When a robot vacuum stops or its dust bin is carried to the waste, dust must not run back out of the bin's inlet. The inlet is an opening 64 mm wide and 17 mm high in a nearly upright wall; inside the bin, 3.5 mm of flat wall is free above it, more than 5 mm at each side, and there is room to swing inward. The valve must open with the incoming air, of which the blower can supply up to 2,700 Pa, and shut by itself, among grit and hair, in 60,000 robots a year.

A hinged door would need a pin that hair could jam. A plain strip of rubber, held along its top edge, is its own hinge, and it can be die-cut from EPDM sheet in one stroke.

It is 68 × 22 mm, so it laps the opening by 2 mm at each side and 1.7 mm at the bottom. Along the top 3.3 mm lie on the wall, just within the free strip, and take the adhesive.

The sheet is 0.5 mm thick. The air presses evenly on it, so to swing its lower edge open by 70 degrees takes about 0.6 N mm at the root with rubber of 4 MPa. Some 70 Pa on the opening supplies that and lifts the flap's weight. This is under 3% of the blower's 2,700 Pa, so the flap costs hardly any suction. When the air stops, its own spring and weight lay it back on the wall. The lower corners are rounded by 2 mm, and so are the upper ones.

CAD program (CadQuery, mm):

```python
"""Inlet flap."""

import cadquery as cq

INLET_FLAP = (68, 22, 0.5)

thick = INLET_FLAP[2]

result = (
    cq.Workplane("XY")
    .box(INLET_FLAP[0], INLET_FLAP[1], thick, centered=(True, True, False))
    .edges("|Z")
    .fillet(2)
    .translate((0, -INLET_FLAP[1] / 2, 0))
)
```
